We need a fastener that holds a sealant gun's barrel cap to its plastic frame while the push rod runs through the middle of it.

Datum is the frame's front face. Behind it, an M20 x 2.5 thread in nylon runs 21 mm deep. Ahead of it lie 5.5 mm of spacer and cap floor, then a disc spring, 40 x 20.4 mm, 1.5 mm thick when flat. It takes 3 kN to flatten; thrust may bring the total to 4.5 kN.

The rod is 8 mm, and this part is its front guide, with up to 390 N sideways. A return spring of 12.8 mm outside diameter surrounds the rod; its rear end lies 47 mm behind the datum, and it needs 50 mm of length. The retracting piston lands on the front of this part with a hollow steel cone, 43 mm across its rim and sloping 22°. Make 30,000 a year; expect damp.

Everything here is concentric, so the screw is turned from 24 mm hexagon bar in free-cutting steel, in one chucking, and zinc plated black. The bar's own flats make the head. At 27.7 mm across corners and 3 mm thick, it sits well inside the piston's 43 mm cone.

The shank is 28 mm long: 7 mm of clamped stack and the full 21 mm of nylon thread.

The return spring's 50 mm puts its seat 3 mm ahead of the datum. That calls for a pocket 24 mm deep, bored 14 mm to clear the spring. Between pocket and thread root 1.5 mm of wall remains, about 71 mm², so 4,500 N gives 63 MPa.

Ahead of the pocket the hole closes to 8.3 mm and guides the rod. A countersink at the pocket's floor leads the rod's tip in at assembly.

CAD program (CadQuery, mm):

```python
"""Barrel screw. Z = 0 is the head's underside, 7 mm ahead of the frame's front face; +Z runs rearward, into the frame."""

import math

import cadquery as cq

SCREW_D = 20
SCREW_L = 28
SCREW_AF, SCREW_HEAD, SCREW_CHAMFER = 24, 3, 1.6
POCKET_D, POCKET_L = 14, 24  # seat of the return spring, deep so that the rod's guides stand far apart
GUIDE_D = 8.3
SINK_D = 10  # countersink that leads the rod in

head = cq.Workplane("XY").polygon(6, SCREW_AF / math.cos(math.pi / 6)).extrude(-SCREW_HEAD)

screw = (
    cq.Workplane("XY")
    .circle(SCREW_D / 2)
    .extrude(SCREW_L)
    .edges(">Z")
    .chamfer(SCREW_CHAMFER)
    .union(head)
    .faces(">Z")
    .workplane()
    .cboreHole(GUIDE_D, POCKET_D, POCKET_L)
    .faces(">Z")
    .workplane(offset=-POCKET_L)
    .cskHole(GUIDE_D, SINK_D, 90)
)

result = screw
```
